Spread the heat of a 105 W foil evenly into a flat aluminium plate seat, at up to 135 °C. Datum: middle of the frame and the top of its four corner pads, each about 9 mm square.

The pocket above the pads is 104.4 × 68.4 mm with 2.2 mm corner radii. A ledge round it lies 1.3 mm above the pads, and a 2 mm soft seal on it should be squeezed by about 15 % when the seat rests on your part. The seat is fastened by M2 screws from below at (±47.5, ±29.5).

From beneath, the part also takes two sensors, 5 × 2.2 × 1.5 mm, near the middle, and a thermal fuse, 7 × 6.6 × 2.7 mm. Only 2.3 mm is free under the pads' level. Six 1 mm leads come up at (39, −2). Yearly need: 400.

The seal fixes the thickness: 1.3 mm of ledge plus 1.7 mm of squeezed rubber makes 3.0 mm. Aluminium 6061 at that thickness spreads heat well and adds only about 55 g to a shaking table.

The outline is 104 × 68 mm with 3 mm corners, 0.2 mm clear of the pocket all round. Four plain 2.4 mm holes let the M2 screws through, so the seat presses the plate against the pads.

The fuse is thicker than the space below, so it goes into a recess 20 × 20 mm and 1.5 mm deep, which leaves it 1.2 mm proud. The recess lies over the lead entry and gives the leads room to turn level. Two grooves, 2.5 mm wide and equally deep, run from it to the middle. The sensors lie flush there, 1.5 mm under the contact surface and out of the foil's way.

All of this is milled from below in one setting, and the upper face is broken only by the four screw holes.

The model, in CadQuery:

```python
"""Contact plate. The heated surface; two grooves and a recess underneath take the sensors and the thermal fuse.

The origin is in the middle of the frame, 44.3 mm below the top of its pads, so the plate's underside is at z = 44.3."""

import cadquery as cq


def four(x, y):
    return [(x, y), (-x, y), (-x, -y), (x, -y)]


CLEAR = {2: 2.4, 2.5: 2.9, 3: 3.4}
RELIEF_R = 1.6
PLATE_R = 3
PLATE_L, PLATE_W = 104, 68
PLATE_Z = 44.3
CONTACT_Z = 47.3
PLATE_SCREWS = four(47.5, 29.5)
SENSORS, SENSOR, GROOVE_W = [(0, 0), (0, 4)], (5, 2.2, 1.5), 2.5
RECESS_AT = (36, 3.5)
RECESS = (20, 20, RELIEF_R)
RECESS_TOP = PLATE_Z + SENSOR[2]
GROOVES = [((x - SENSOR[0] / 2, y), (RECESS_AT[0] - RECESS[0] / 4, y)) for x, y in SENSORS]


def level(z):
    return cq.Workplane("XY", origin=(0, 0, z))


def rounded_block(at, length, width, radius, z0, z1):
    return level(z0).center(*at).rect(length, width).extrude(z1 - z0).edges("|Z").fillet(radius)


def slot_between(a, b, width, z0, z1):
    """A slot along x, with its end arcs centred on a and b."""
    return (
        level(z0)
        .center((a[0] + b[0]) / 2, a[1])
        .slot2D(b[0] - a[0] + width, width)
        .extrude(z1 - z0)
    )


plate = rounded_block((0, 0), PLATE_L, PLATE_W, PLATE_R, PLATE_Z, CONTACT_Z)
for ends in GROOVES:
    plate = plate.cut(slot_between(*ends, GROOVE_W, PLATE_Z, RECESS_TOP))
plate = plate.cut(rounded_block(RECESS_AT, *RECESS, PLATE_Z, RECESS_TOP))
plate = plate.cut(
    level(PLATE_Z).pushPoints(PLATE_SCREWS).circle(CLEAR[2] / 2).extrude(CONTACT_Z - PLATE_Z)
)

result = plate
```
